A robot's tool plate flips 90 degrees about a pin, pushed by an air cylinder through a link. The part between plate, pin and link is yours. Origin: the pivot's axis, with the plate upright, x pointing away from the tool and z up.

- Fork: its cheeks are 27 mm apart and hold a fixed 8 mm pivot pin.
- Bushes: 10 mm outside, 8 mm long, one at each side.
- Tool plate: lies against x = -16, with M4 screws at y = ±9, z = ±12.
- Link: 10 mm thick, on a 6 mm pin at (22, -15). Its other end is at (14, 16) and rises 38 mm straight up during the flip.

The link pushes with up to 500 N. The tool's load is 87 N, 74 mm from the pivot. It flips twice in a 10 s cycle. We need 200 a year.

Link and bushes have to share 27 mm of width. I make the body 26.8 mm wide, 0.1 mm clear of each fork cheek, and mill a 10.4 mm slot through its middle for the link. That leaves two cheeks of 8.2 mm, just enough for the 8 mm bushes.

The slot stops 6 mm short of the tool face, so a web ties the cheeks together right behind the plate. It is open above, below and behind, because the link swings through it during the flip.

Seen from the side the body is a wedge. The face is 41 mm high for the four M4 threads, and from there it tapers to the link's pin, with at least 4 mm of metal round each bore.

At 500 N the link's pin presses on 2 x 8.2 x 6 mm, about 5 MPa, which 6061 carries easily. Both bores are reamed in one set-up to keep them parallel. The pin is a press fit; the pivot bore is H7 for the bushes.

CAD program (CadQuery, mm):

```python
"""Wrist knuckle, with the plate upright.

The axes point as in the brief, but the pivot's axis lies at x = -14, z = -173 here, not at the origin.
"""

import cadquery as cq

BOTH = (-1, 1)
PITCH = {3: 0.5, 4: 0.7, 5: 0.8, 6: 1, 8: 1.25, 10: 1.5, 12: 1.75}
PRESS = 0.02
LEAD_IN = 0.4
FORK_GAP = 27
PIVOT = (-14, -173)
CRANK_OFF = (22, -15)
LINK_T = 10
LINK_PIN = 6
BUSH_D = 10
H7 = 0.01
CRANK = (PIVOT[0] + CRANK_OFF[0], PIVOT[1] + CRANK_OFF[1])
KNUCKLE_SLOT_X = PIVOT[0] - 10
TOOL_X = -30
TOOL_SCREWS = [(k * 9, PIVOT[1] + i * 12) for k in BOTH for i in BOTH]


def tap(body, plane, points, m, depth):
    """Blind threads, drilled three pitches deeper."""
    return (
        body.copyWorkplane(plane)
        .pushPoints(points)
        .circle(m / 2)
        .cutBlind(depth)
        .copyWorkplane(plane)
        .pushPoints(points)
        .circle(round(m - PITCH[m], 1) / 2)
        .cutBlind(depth + 3 * PITCH[m])
    )


w, (x, z), (cx, cz) = FORK_GAP / 2 - 0.1, PIVOT, CRANK

knuckle = (
    cq.Workplane("XZ", origin=(0, w, 0))
    .polyline([(TOOL_X, cz - 7), (cx + 20, cz - 7), (x - 8, z + 19), (TOOL_X, z + 19)])
    .close()
    .extrude(2 * w)
    .edges("|Y")
    .edges(">X")
    .fillet(7)
)

slot = (
    cq.Workplane("XY")
    .box(cx + 20 - KNUCKLE_SLOT_X, LINK_T + 0.4, z + 25 - (cz - 10), centered=(False, True, False))
    .edges("|Z")
    .fillet(4.5)
    .translate((KNUCKLE_SLOT_X, 0, cz - 10))
)
knuckle = knuckle.cut(slot)

for point, d in ((PIVOT, BUSH_D + H7), (CRANK, LINK_PIN - PRESS)):
    knuckle = (
        knuckle.copyWorkplane(cq.Workplane("XZ", origin=(0, w, 0)))
        .pushPoints([point])
        .circle(d / 2)
        .cutBlind(2 * w)
    )
knuckle = (
    knuckle.faces("<Y or >Y")
    .edges("%CIRCLE")
    .filter(lambda e: e.IsClosed())
    .chamfer(LEAD_IN)
)

knuckle = tap(knuckle, cq.Workplane("YZ", origin=(TOOL_X, 0, 0)), TOOL_SCREWS, 4, 9.5)

result = knuckle
```
